- Deck of a small four-wheeled robot. It carries the motors, arm mast, control hub, two module trays and battery.
- Datum: centre of the top face, x forward, y left. The floor is 49 mm below; keep 12 mm clear of it.
- Four gearmotors lie across the robot, axes at x ±85, 19 below the top. Each bolts to the inside of an upright wall with its outer face at y ±82.5. Boss 7 mm; two M3 screws, 17 apart, one above the other.
- M4 screws: mast x 72 and 88, y ±8; hub x −48 and 16, y ±48; trays x 56, y ±56 and ±72.
- Battery ties, 3.6 wide, pass at x ±8, y 8 and 56.
- Lead grommet for a 20 mm hole at (0, −16).
- Spare area takes M4 parts on an 8 mm grid.
- Wheels begin at y ±91; the lowered gripper begins at x 138.
- Total 1.55 kg; each motor stalls at 0.35 N m. 300 a year.

Everything hangs on four parallel motor axes, so deck and motor walls are one folded blank. It is 5052-H32 aluminium, 1.52 thick, laser-cut, bent and powder-coated. This alloy takes the 1.6 inside radius, and 300 a year need no press tool.

The deck is 225 by 165. Two flanges fold down on each side, one per motor, each 75.5 long. They are 31 deep because the lower motor screw sits 19 + 8.5 = 27.5 below the top; its 3.4 hole leaves 1.8 of metal beneath. That still leaves 18 above the floor. The folds also stiffen the long edges.

The deck carries 4.4 holes at every second grid place, staggered. Every listed M4 screw and tie falls on one of them, and 6.9 of metal stays between diagonal neighbours. Holes that would meet the grommet's 25 mm lip are left out. The outline has a waist in the middle and a notch at each end. Its free corners are rounded 4, and strap slots lie near the four corners.

CAD program (FreeCAD, mm):

```python
"""Chassis."""

import math
import FreeCAD as App
import Part
from FreeCAD import Vector

GRID = 8
HOLE = 4.4  # takes an M4 screw with the powder coat on
SHEET = 1.52
BEND_R = 1.6
BEND_OUT = BEND_R + SHEET
PLAY = 0.2  # all round the motor's boss
AXLE_Z = 30
DECK_Z = 49
DECK_L, DECK_W = 225, 165
WAIST_Y, WAIST_X, WAIST_SHOULDER = 61, 24, 73
NOTCH_X, NOTCH_Y, HORN_X, HORN_Y = 93, 40, 102, 49
FLANGE_X, FLANGE_DEPTH = 37, 31
FLANGE_COLUMNS = (41, 49, 57, 65)
FLANGE_END_COLUMN = 108.5
FLANGE_SLOT = (53, 14, 6)  # place, length, width
FLANGE_UPRIGHT_SLOT = (100.5, 12, HOLE)
STRAP_SLOT = (105, 65, 21, 4)  # x, y, length, width
LEAD_HOLE_AT = (0, -2 * GRID)  # under the hub
GROMMET_HOLE = 20
GROMMET_D = 25
AXLE_X = 85
AXLE_DROP = DECK_Z - AXLE_Z
MOTOR_BOSS_D = 7
MOTOR_SCREWS = 17
QUARTERS = [(1, 1), (-1, 1), (-1, -1), (1, -1)]


def round_cutter(x, y, radius):
    """Cutter for a round hole through a sheet that lies on either side of z = 0."""
    return Part.makeCylinder(radius, 4 * SHEET, Vector(x, y, -2 * SHEET))


def slot_cutter(x, y, length, width, rotation=0):
    """Cutter for a slot with round ends, centred on (x, y)."""
    a, r, z = (length - width) / 2, width / 2, -2 * SHEET
    outline = Part.Wire([
        Part.LineSegment(Vector(-a, -r, z), Vector(a, -r, z)).toShape(),
        Part.Arc(Vector(a, -r, z), Vector(a + r, 0, z), Vector(a, r, z)).toShape(),
        Part.LineSegment(Vector(a, r, z), Vector(-a, r, z)).toShape(),
        Part.Arc(Vector(-a, r, z), Vector(-a - r, 0, z), Vector(-a, -r, z)).toShape(),
    ])
    slot = Part.Face(outline).extrude(Vector(0, 0, 4 * SHEET))
    slot.Placement = App.Placement(Vector(x, y, 0), App.Rotation(Vector(0, 0, 1), rotation))
    return slot


def deck_holes():
    """Every second place of the grid, wherever the deck has room round it."""
    def room(x, y):
        return not (x < FLANGE_X and y > WAIST_Y - HOLE + max(x - WAIST_X, 0)) and not (x > NOTCH_X - HOLE and y < HORN_Y - 1)
    places = [(i * GRID, j * GRID) for j in range(-9, 10) for i in range(-12, 13) if (i + j) % 2 == 0]
    return [(x, y) for x, y in places if room(abs(x), abs(y)) and math.dist((x, y), LEAD_HOLE_AT) > (GROMMET_D + HOLE) / 2]


def make_deck():
    """The flat of the deck, up to where its bends begin."""
    edge, end = DECK_W / 2 - BEND_OUT, DECK_L / 2
    quarter = [(NOTCH_X, NOTCH_Y), (HORN_X, HORN_Y), (end, HORN_Y), (end, edge), (FLANGE_X, edge), (FLANGE_X, WAIST_SHOULDER), (WAIST_X, WAIST_Y)]
    points = [Vector(i * x, j * y, 0) for i, j in QUARTERS for x, y in quarter[::i * j]]
    deck = Part.Face(Part.makePolygon(points + points[:1])).extrude(Vector(0, 0, -SHEET))
    corners = [e for e in deck.Edges
               if abs(e.CenterOfMass.z + SHEET / 2) < 0.01 and abs(e.CenterOfMass.y) < edge - 1]
    deck = deck.makeFillet(4, corners)
    cutters = [round_cutter(x, y, HOLE / 2) for x, y in deck_holes()]
    cutters += [slot_cutter(i * STRAP_SLOT[0], j * STRAP_SLOT[1], *STRAP_SLOT[2:], rotation=90) for i, j in QUARTERS]
    cutters.append(round_cutter(*LEAD_HOLE_AT, GROMMET_HOLE / 2))
    return deck.cut(cutters)


def make_flange():
    """One flange, lying flat, from where its bend ends; y is the height above the deck's top."""
    axle = -AXLE_DROP
    small = [(x, axle + row * GRID) for x in FLANGE_COLUMNS[1:] for row in (-1, 1)]
    small += [(x, axle + row * GRID) for x in (FLANGE_COLUMNS[0], FLANGE_END_COLUMN) for row in (-1, 0, 1)]
    flange = Part.makeBox(DECK_L / 2 - FLANGE_X, FLANGE_DEPTH - BEND_OUT, SHEET, Vector(FLANGE_X, -FLANGE_DEPTH, 0))
    corners = [e for e in flange.Edges
               if abs(e.CenterOfMass.z - SHEET / 2) < 0.01 and e.CenterOfMass.y < -FLANGE_DEPTH + 1]
    flange = flange.makeFillet(3, corners)
    cutters = [round_cutter(x, y, HOLE / 2) for x, y in small]
    cutters.append(slot_cutter(FLANGE_SLOT[0], axle, *FLANGE_SLOT[1:]))
    cutters.append(slot_cutter(FLANGE_UPRIGHT_SLOT[0], axle, *FLANGE_UPRIGHT_SLOT[1:], rotation=90))
    # face of a 25 mm gearmotor: boss 7, two M3 at 17
    cutters.append(round_cutter(AXLE_X, axle, MOTOR_BOSS_D / 2 + PLAY))
    cutters += [round_cutter(AXLE_X, axle + k * MOTOR_SCREWS / 2, 1.7) for k in (-1, 1)]
    return flange.cut(cutters)


def bend_section(x, y, z, side):
    """Section of a square bend about (y, z), in the upper quarter on the given side."""
    def at(radius, angle):
        a = math.radians(angle)
        return Vector(x, y + side * radius * math.cos(a), z + radius * math.sin(a))
    return Part.Face(Part.Wire([
        Part.Arc(at(BEND_OUT, 0), at(BEND_OUT, 45), at(BEND_OUT, 90)).toShape(),
        Part.LineSegment(at(BEND_OUT, 90), at(BEND_R, 90)).toShape(),
        Part.Arc(at(BEND_R, 90), at(BEND_R, 45), at(BEND_R, 0)).toShape(),
        Part.LineSegment(at(BEND_R, 0), at(BEND_OUT, 0)).toShape(),
    ]))


right = make_flange()
left = right.mirror(Vector(0, 0, 0), Vector(1, 0, 0))
upright = App.Rotation(Vector(1, 0, 0), 90)

parts = []
for y in (-DECK_W / 2 + SHEET, DECK_W / 2):
    place = App.Placement(Vector(0, y, 0), upright)
    parts += [flange.transformed(place.toMatrix()) for flange in (right, left)]
for i, j in QUARTERS:
    section = bend_section(i * FLANGE_X, j * (DECK_W / 2 - BEND_OUT), -BEND_OUT, j)
    parts.append(section.extrude(Vector(i * (DECK_L / 2 - FLANGE_X), 0, 0)))

result = make_deck().fuse(parts).removeSplitter()
Part.show(result)
```
